Two nylon tufts, each 2.5 mm thick with 39 to 41 mm of free bristle, sweep the floor beside a robot vacuum; this part carries them round the brush's axis. They should reach a radius of 60 mm or more once splayed on the floor. It sits on an ABS hub with a 26 mm rim that reaches from 12 to 18.5 mm above the floor. The robot's underside leaves a conical recess above: 17 mm high within a radius of 19, falling to 11 mm at a radius of 36 and beyond. A 33 mm hole in its roof lets the hub through. The brush turns at 200 rpm, and when a tuft hooks a chair leg or cable, the motor can pull with 0.1 N m. Furniture must not be scratched. One set per robot makes 300,000 a year.

Hard arms would mark furniture and snap when caught, so they are soft TPU, injection moulded over the hub as one ring with two curved arms. The ring is 2 mm thick round the rim and 4.4 mm high.

The tufts leave the arms' undersides at radii of 37 and 34 mm, 5.3 mm above the floor; laid flat, the bristles reach about 68 mm. The arms slope down from the ring to get there, and pass at least 1.4 mm under the conical recess.

They are about 3.5 mm wide and at least 3.4 thick. A caught tuft pulls with 0.1 / 0.037 = 2.7 N; 27 mm from the ring that bends the arm with about 12 MPa, so it yields and springs back.

The ends widen to about 5 mm round holes of 2.4 mm, which grip the 2.5 mm tufts; a staple holds each at its root. The holes slant along the bristles, across the mould's opening, so they are drilled in a jig afterwards.

The model, in CadQuery:

```python
"""Brush arms."""

import math
import cadquery as cq

DRAFT = 1.5
BRUSH_HUB_R = 15
BRUSH_ARMS = [((11.5, -5), (13.5, -21), (5.6, -35), (-15.8, -56.2, -22.2)), ((-1, -13), (-13.5, -19.5), (-26, -19), (-57.4, -10, -22.4))]
TUFT_Z, TUFT_D, TUFT_GRIP = 7.2, 2.4, 2.2


def turned(profile):
    """Revolves a profile of (radius, height) about the vertical axis."""
    return cq.Workplane("YZ").polyline(profile).close().revolve(360, (0, 0), (0, 1))


def curved_bar(start, middle, end, width, height):
    """A bar along an arc that runs clockwise from start to end; its sides narrow upward by the draft angle."""
    arc = cq.Edge.makeThreePointArc(cq.Vector(*start), cq.Vector(*middle), cq.Vector(*end))
    center, r = arc.arcCenter(), arc.radius()
    spoke = cq.Vector(*end) - center
    angle = math.degrees(spoke.getAngle(cq.Vector(*start) - center))
    inset = height * math.tan(math.radians(DRAFT))
    return (
        cq.Workplane(cq.Plane(center, spoke, spoke.cross(cq.Vector(0, 0, 1))))
        .polyline([(r - width / 2, 0), (r + width / 2, 0), (r + width / 2 - inset, height), (r - width / 2 + inset, height)])
        .close()
        .revolve(angle, (0, 0), (0, 1))
    )


def tuft_plane(arm):
    """z runs down the tuft from a point inside its arm's end."""
    root = cq.Vector(*arm[2], TUFT_Z)
    return cq.Plane(root, normal=cq.Vector(*arm[3]) - root)


def brush_arms():
    """Two curved soft arms on a ring, moulded over the hub."""
    body = turned([(0, 12), (BRUSH_HUB_R, 12), (BRUSH_HUB_R - 0.2, 16.4), (0, 16.4)])
    for start, middle, end, tip in BRUSH_ARMS:
        way = (cq.Vector(*tip[:2]) - cq.Vector(*end)).normalized()
        # the thicker end that holds the tuft, from 5 behind the arc's end to 1.5 past it
        socket = (
            cq.Workplane(cq.Plane(cq.Vector(*end) - way * 1.75, way, (0, 0, 1)))
            .slot2D(6.5 + 5.6, 5.6)
            .extrude(20, taper=DRAFT)
        )
        reach = math.hypot(*end)
        envelope = turned([(0, 12), (BRUSH_HUB_R, 12), (reach - 6, TUFT_Z - 1.2), (reach + 8, TUFT_Z - 2.6), (reach + 8, TUFT_Z - 1.4), (reach, TUFT_Z + 2.6), (BRUSH_HUB_R + 2, 15.4), (0, 15.4)])
        arm = curved_bar(start, middle, end, 4, 20).union(socket).intersect(envelope)
        body = body.union(arm)
    return body.cut(turned([(0, 11), (BRUSH_HUB_R - 2, 11), (BRUSH_HUB_R - 2, 12.4), (BRUSH_HUB_R - 2.1, 18.5), (0, 18.5)]))


result = brush_arms()
for arm in BRUSH_ARMS:
    tuft = cq.Workplane(tuft_plane(arm)).workplane(offset=-TUFT_GRIP).circle(TUFT_D / 2).extrude(TUFT_GRIP + 12)
    result = result.cut(tuft)
```
